- Links a crank at a robot's shoulder to a lever behind its elbow, so that a motor in the frame can move the upper arm.
- Two parallel pivots, 600 mm apart.
- Each pivot has a sealed double-row ball bearing, 20 × 42 × 16 mm, on a pin held in the crank or lever. That part's boss begins 4 mm beyond one face of the bearing. The pin's shoulder there is 24.6 mm across.
- Push and pull up to 7.7 kN along the line of the pivots, reversing.
- At both ends of the elbow's travel the rod's edge meets a polyurethane buffer on the lower arm, 210 or 567 mm from the crank's pivot. At the motor's peak torque it pushes sideways with 2.8 kN.
- Unequal spacing would twist the arm's angles, so the pivots must be held to one another accurately.
- Exposed to spatter and knocks.
- 1,200 a year.

The rod sees tension and compression, and bending at the buffer, so buckling, the shank's edges and the thin rings round the bearings decide it. Ductile iron takes knocks without cracking, and sand casting gives shank and eyes in one piece.

The shank is 40 × 20 mm with a long groove in each side that leaves a 7 mm web. That keeps the metal at the edges, and the rod still buckles only at about 50 kN. The buffer bends it edgewise with 2,800 × 210 × 390 / 600 = 382,000 N·mm, which is 84 MPa on a section modulus of 4,550 mm³. Ductile iron yields at about 250 MPa, so a blow of three times that push would bend the rod for good. Draft of 2° from the middle plane lets it leave the mould.

The eyes are 54 mm across and 24 mm wide, cast with a drafted hole, and leave about 6 mm round each bearing: 7,700 / (2 × 5.8 × 24) = 28 MPa. Both are bored to 41.99 mm in one set-up, which fixes the 600 mm. A 2 mm lip with a 36 mm opening stops each bearing, clears the pin's shoulder and stays 2 mm off the neighbouring boss. Two 5 mm holes in the web hold the rod on the mill.

CAD program (CadQuery, mm):

```python
"""Parallel rod."""

from math import sqrt
import cadquery as cq

lower_arm_length = 600
lead_in = 0.5


def snug(d):
    """The bore for a ball bearing, K7 to M7."""
    return round(d - 0.0015 * sqrt(d), 2)


rod_width = 40
rod_thickness = 20
rod_eye = 27
rod_eye_width = 24
rod_ends = [(0, 0), (0, lower_arm_length)]
rod_fixture_holes = [(0, 55), (0, lower_arm_length - 55)]  # hold it on the mill


def rod_body():
    middle = lower_arm_length / 2
    beam = (
        cq.Workplane("XY", origin=(0, middle, 0))
        .slot2D(lower_arm_length + rod_width, rod_width, 90)
        .extrude(rod_thickness / 2, taper=2)
        .faces(">Z").edges().fillet(3)
    )
    eyes = (
        cq.Workplane("XY")
        .pushPoints(rod_ends)
        .circle(rod_eye)
        .extrude(rod_eye_width / 2, taper=2)
        .faces(">Z").edges().fillet(2)
    )
    half = beam.union(eyes)
    recess = (
        cq.Workplane("XY", origin=(0, middle, -11))
        .slot2D(lower_arm_length - 100 + 24, 24, 90)
        .extrude(7.5, taper=20)
        .faces(">Z").edges().fillet(3)
    )
    return half.union(half.mirror("XY")).cut(recess).cut(recess.mirror("XY"))


seats = (
    cq.Workplane("XY", origin=(0, 0, -rod_eye_width / 2))
    .pushPoints(rod_ends)
    .circle(snug(42) / 2)
    .extrude(22)
)
passages = cq.Workplane("XY").pushPoints(rod_ends).circle(36 / 2).extrude(13)
fixture_holes = (
    cq.Workplane("XY").pushPoints(rod_fixture_holes).circle(5 / 2).extrude(5, both=True)
)

result = (
    rod_body()
    .cut(seats)
    .cut(passages)
    .cut(fixture_holes)
    .faces("<Z").edges(cq.selectors.RadiusNthSelector(0)).chamfer(lead_in)
)
```
